Each of these contacts joins one end of an AA cell to a soldered lead in a plastic battery bay. There are two per handset, so 600,000 a year.

Heights are from the cell's axis, toward the bay's roof.

- Slot at the bay's end: open at the door side and closed at 4.3 mm, where it is 9 mm wide and 0.44 mm thick; toward the door it widens by 0.7 degrees a side. Its face toward the cell is open over the middle 7.5 mm, which lets the spring slide in. The contact is pushed in from the door side.
- A door pad comes up to -6.1 mm.
- Above the slot, a window 3.0 mm wide passes through the roof, whose outer face is at 8.7 mm. There it extends 1.65 mm inward from the slot's back.
- The lead is soldered on the roof's outer side.
- One of the two places takes the cell's plus button. The other carries a soldered coil spring, 3.4 mm inside, that presses with about 4.3 N and must be centred.
- The contact must stay in when door and cells are out.
- Current up to 30 mA; dry indoor air.

A flat stamping in 0.4 mm steel fills the slot. At 30 mA steel conducts well enough, and nickel plating keeps the surface clean and solderable.

The plate is 9 mm wide and runs from -6.0 to 4.3 mm, between the door's pad and the slot's end. From its top a tag 2.6 mm wide passes through the roof window. After fitting it is bent over at 90 degrees. Its flat leg, 2.6 mm long, reaches 3.3 mm inward, 1.65 mm past the window's edge, so the contact cannot drop out. The same leg is the solder pad, outside the bay and away from the cell.

One embossed pip serves both places. It is 0.6 mm high, 2 mm across at its top and 3.2 mm at its foot. It meets the plus button as a defined contact point, or centres the spring's 3.4 mm bore for soldering. Corners are rounded to 0.4 mm so that the plate enters its slot without catching.

The part in CadQuery (millimetres):

```python
"""AA terminal."""

import cadquery as cq

RIB = 1.3
DOOR, STRIP, PIP_D, PIP_HIGH, PLATE_WIDE, PLATE_FOOT, PLATE_ABOVE, TAG_WIDE = 1.5, 0.4, 2, 0.6, 9, 2.9, 4.3, 2.6
PLATE_CORNER = 0.4
TAG_BEND = 0.3
TAG_LEG = 2.6


class Bay:
    def __init__(self, cell, long, button, count, pitch, bevel):
        self.cell, self.long, self.button = cell, long, button
        self.count, self.pitch, self.bevel = count, pitch, bevel

    axis = property(lambda b: DOOR + 0.25 + b.cell / 2)
    roof = property(lambda b: b.axis + b.cell / 2 + 0.25)
    crease = property(lambda b: b.roof + RIB - TAG_BEND - b.axis)  # where a contact's tag starts to bend, above the cells' axis


AA = Bay(14.3, 50.3, 5.1, 2, 14.6, 4)  # IEC R6


def contact_outline(bay, count):
    """The flat of a contact, a terminal or a bridge between two cells, with its tag over the first cell up to the crease."""
    half, x = (PLATE_WIDE + (count - 1) * bay.pitch) / 2, (1 - count) * bay.pitch / 2
    tip = bay.crease
    tag = [(x + TAG_WIDE / 2, PLATE_ABOVE), (x + TAG_WIDE / 2, tip), (x - TAG_WIDE / 2, tip), (x - TAG_WIDE / 2, PLATE_ABOVE)]
    return [(-half, PLATE_FOOT - bay.axis), (half, PLATE_FOOT - bay.axis), (half, PLATE_ABOVE), *tag, (-half, PLATE_ABOVE)]


bay = AA
count = 1
x = (1 - count) * bay.pitch / 2

outline = contact_outline(bay, count)
flat = cq.Sketch().polygon([*outline, outline[0]]).vertices("not >Y").fillet(PLATE_CORNER)
plate = cq.Workplane("XY").placeSketch(flat).extrude(STRIP)

# the tag's bend, about an axis above the crease
bend = (
    cq.Workplane("XZ", origin=(x, bay.crease, STRIP + TAG_BEND))
    .moveTo(0, -TAG_BEND - STRIP / 2)
    .rect(TAG_WIDE, STRIP)
    .revolve(90, (0, 0), (1, 0))
)
leg = (
    cq.Workplane("XY", origin=(x, bay.crease + TAG_BEND + STRIP / 2, STRIP + TAG_BEND))
    .rect(TAG_WIDE, STRIP)
    .extrude(TAG_LEG)
    .edges("|Y and >Z")
    .fillet(PLATE_CORNER)
)

# an embossed pip for each cell
pips = (
    cq.Workplane("XY")
    .rarray(bay.pitch, 1, count, 1)
    .circle(PIP_D / 2 + PIP_HIGH)
    .extrude(PIP_HIGH, taper=45)
)

result = plate.union(bend).union(leg).union(pips.translate((0, 0, STRIP))).cut(pips)
```
